A small quadcopter holds its height by a pressure sensor on its circuit board. Propeller wash and light through the shell upset the reading. This piece covers the sensor.

- The sensor must still feel the slow change of air pressure with height.
- Space from the board to the shell's roof: 4.2 mm. The roof closes straight down in assembly.
- From the sensor's centre, the board's edge is 3.25 mm to one side, and a screw with a 2.7 mm head stands 6 mm behind.
- It must stay in place through knocks and falls, and must not load the sensor hard.
- 200,000 are needed a year.

Open-cell foam does both jobs: gusts and light die out in it, while slow pressure changes pass through. A moulded cap would need a vent and a fixing of its own.

I make the pad 5 mm thick for the 4.2 mm space. The roof squeezes it by 0.8 mm, about a sixth, which keeps it seated. Over the sensor, which like most of its kind stands about 1 mm tall, the squeeze is 1.8 mm, or 36%. Soft polyurethane foam then presses with about 5 kPa, which on a sensor of 2 x 2.5 mm makes 0.025 N, so it does not load the sensor hard. Adhesive holds the pad until the roof is on. It goes only in two strips, 1 mm wide, along opposite edges of the underside: the 3 mm between them stay bare, because a film of adhesive would seal the sensor's port.

In plan it is 5 mm square. That leaves 0.75 mm to the board's edge and just over 2 mm to the screw's head, enough for placing by hand. The corners are rounded to 1 mm, and the pad is cut from sheet on a steel-rule die.

The part in FreeCAD (millimetres):

```python
"""Barometer pad."""

import FreeCAD as App
import Part
from FreeCAD import Vector

BARO_PAD = 5
PAD_R = 1
width = BARO_PAD
length = BARO_PAD
thickness = BARO_PAD

piece = Part.makeBox(width, length, thickness, Vector(-width / 2, -length / 2, 0))
corners = [
    e for e in piece.Edges
    if abs(e.Vertexes[0].Z - e.Vertexes[-1].Z) > thickness / 2
]
piece = piece.makeFillet(PAD_R, corners)

result = piece
Part.show(result)
```
